Job: hold the front lens of a telecentric camera and the aperture that makes it telecentric. Take the front face of the housing's saddle as zero, forward positive.

The saddle is a 20 mm half-round seat from −12 to 0, with a clamp over it; the barrel must find its place along the axis there. The lens is 15 mm in diameter and 4.8 thick at the edge, with its rear edge at +17.2. Its rear focus lies 42 mm behind that edge, and its focal length is 45 mm. A ring, M17 × 0.5 and 2.5 mm thick, holds it. Light fills a 13.7 mm circle at the lens. The aperture must pass a cone of 0.018 rad half-angle from each target point.

The rear lens's 14 mm head ends at −26.7 and moves 1 mm either way; no stray light may enter round it. A lock ring begins at −33, the light hood at +25.5. Beside the barrel, the prism mount leaves a notch 20.2 mm wide from +15 on, and from +22 on two splitter plates come within 9.8 mm of the axis. Expect 5 g, and 1,500 pieces a year.

Everything here is round and shares one axis, so I turn it from 6061 and anodise it black, with the fits masked. The aperture is part of the barrel, which saves centring a separate disc: 2 × 45 × 0.018 = 1.6 mm across, with a land of only 0.4 mm, 42 mm behind the lens.

A 22 mm shoulder, 3 mm long, meets the saddle's front face and sets the position lengthwise. The 20 mm journal behind it lies in the seat; ahead, the tube is 19 mm, which clears the splitter plates by 0.3 mm.

The lens drops into a 15.06 mm bore through a lead-in and rests on a shoulder with 14 mm clear. A 1 mm relief lets the M17 thread run out. Behind the lens the bore steps from 14 to 12 to 8 mm. These steps catch stray light and stay outside the narrowing beam.

At the tail a skirt, 15 mm inside and 3 mm deep, overlaps the rear lens's head by 1.5 mm, so it still shades the gap when the lens moves back.

The model, in FreeCAD:

```python
"""Lens barrel. z = 0 is its tail, 28.2 mm behind the saddle's front face, and z runs forward.
SADDLE_X (the saddle's middle) and TAIL_X (the barrel's tail) are measured from the middle of the housing."""

from math import radians, tan

import FreeCAD as App
import Part
from FreeCAD import Vector

SADDLE_X = 23
SADDLE_L = 12
TAIL_X, BARREL_L, JOURNAL_D, CELL_D, SHOULDER_D, SHOULDER_L, SKIRT_D, SKIRT_L = 0.8, 53, 20, 19, 22, 3, 15, 3
FRONT_D = 15
FRONT_EDGE = 4.8
FRONT_CLEAR = 14
FRONT_THREAD = 17
LENS_IN = 2.8
LENS_PLAY = 0.06
LEAD_IN = 0.7
THREAD_L = 3
RELIEF_W = 1
RELIEF_OVER = 0.1
BAFFLE_D = (8, 12)
BAFFLE_Z = (20, 34)
STOP_D, STOP_LAND, STOP_CONE = 1.6, 0.4, 20
FRONT_SEAT, JOURNAL_L = BARREL_L - LENS_IN - FRONT_EDGE, SADDLE_X + SADDLE_L / 2 - TAIL_X


def turned(profile):
    """A solid of revolution about z, through (r, z) points."""
    points = [Vector(r, 0, z) for r, z in profile]
    face = Part.Face(Part.makePolygon(points + points[:1]))
    return face.revolve(Vector(0, 0, 0), Vector(0, 0, 1), 360)


relief, bore, back = FRONT_THREAD / 2 + RELIEF_OVER, (FRONT_D + LENS_PLAY) / 2, BARREL_L - THREAD_L - RELIEF_W
narrow, wide, stop = BAFFLE_D[0] / 2, BAFFLE_D[1] / 2, SKIRT_L + STOP_LAND
cell = Part.makeCylinder(CELL_D / 2, BARREL_L)
journal = Part.makeCylinder(JOURNAL_D / 2, JOURNAL_L)
shoulder = Part.makeCylinder(SHOULDER_D / 2, SHOULDER_L, Vector(0, 0, JOURNAL_L))
barrel = cell.multiFuse([journal, shoulder]).removeSplitter()
# From the tail: the skirt over the rear lens, the stop, two baffles, and the lens's seat, lead-in, relief and thread
barrel = barrel.cut(turned([
    (0, 0), (SKIRT_D / 2, 0), (SKIRT_D / 2, SKIRT_L), (STOP_D / 2, SKIRT_L), (STOP_D / 2, stop),
    (narrow, stop + (narrow - STOP_D / 2) * tan(radians(STOP_CONE))), (narrow, BAFFLE_Z[0]), (wide, BAFFLE_Z[0]), (wide, BAFFLE_Z[1]),
    (FRONT_CLEAR / 2, BAFFLE_Z[1]), (FRONT_CLEAR / 2, FRONT_SEAT), (bore, FRONT_SEAT), (bore, back - LEAD_IN), (bore + LEAD_IN, back),
    (relief, back), (relief, back + RELIEF_W), (FRONT_THREAD / 2, back + RELIEF_W), (FRONT_THREAD / 2, BARREL_L), (0, BARREL_L)]))

result = barrel.removeSplitter()
Part.show(result)
```
